In a wearable seat, two opposed sprung buttons lock a sliding block between two side plates and so set the thigh's length. Distances are from the block's middle plane. Each button works in a 9.5 mm bore whose floor is at 6.2 mm and whose mouth is at 16.8 mm. A 6.3 mm bore joins the two floors and takes the spring. One coil spring, 5.8 mm outside and 4.6 mm inside, pushes both apart and is 22 mm long when they are out. The plate's inner face is at 17 mm. Its locking hole is 8.1 mm, with a 90 degree countersink that opens to 10.4 mm at 20 mm, in a recess below the outer face at 22 mm. The pair carries 590 N across the buttons, and finger and thumb press them in. Sweat reaches them. We need 400 a year.

Each button takes half the load, 295 N, in shear between block and plate. An 8 mm nose sees 295 / 50 = 6 MPa, so fit and feel decide the shape. I turn it from 303 stainless, which stands sweat and machines cleanly.

A 9.4 mm body, 6 mm long, guides it in the bore, and its shoulder stops on the plate's inner face. That leaves 4.8 mm of travel to the floor. The nose stands out 4.5 mm, so a full press takes it 0.3 mm clear of the plate; that a fingertip follows it so far is to be tested. At rest its end is 0.5 mm below the plate's outer face, where a knock won't release it.

The first 2 mm of the nose are straight and fill the hole's 1.85 mm land, with 295 / (8 x 1.85) = 20 MPa. Beyond that a 2.5 mm radius domes the end. It's kind to the fingertip and leads the button into the next hole. A 4 mm stem centres the spring.

CAD program (FreeCAD, mm):

```python
"""Thigh button. Z = 0 is its shoulder, 17 mm from the block's middle plane when the button is out; +Z points outward, to the nose."""

import math
import FreeCAD as App
import Part
from FreeCAD import Vector

BUTTON_NOSE = 8
BUTTON_D = 9.4
BUTTON_L = 6
BUTTON_OUT = 4.5
BUTTON_DOME = 2.5
BUTTON_STEM = 4
BUTTON_STEM_L = 4


def section(*corners):
    """Half the section of a round piece, by (radius, z)."""
    return [Vector(r, 0, z) for r, z in corners]


BUTTON_FOOT = -BUTTON_L - BUTTON_STEM_L
BUTTON = [(BUTTON_NOSE / 2 - BUTTON_DOME, BUTTON_OUT), (0, BUTTON_OUT),
          (0, BUTTON_FOOT), (BUTTON_STEM / 2, BUTTON_FOOT), (BUTTON_STEM / 2, -BUTTON_L), (BUTTON_D / 2, -BUTTON_L), (BUTTON_D / 2, 0),
          (BUTTON_NOSE / 2, 0), (BUTTON_NOSE / 2, BUTTON_OUT - BUTTON_DOME)]


def make_thigh_button():
    points = section(*BUTTON)
    middle = Vector(BUTTON_NOSE / 2 - BUTTON_DOME + BUTTON_DOME * math.cos(math.pi / 4), 0,
                    BUTTON_OUT - BUTTON_DOME + BUTTON_DOME * math.sin(math.pi / 4))
    dome = Part.Arc(points[-1], middle, points[0]).toShape()
    face = Part.Face(Part.Wire(Part.makePolygon(points).Edges + [dome]))
    return face.revolve(Vector(0, 0, 0), Vector(0, 0, 1), 360)


result = make_thigh_button()
Part.show(result)
```
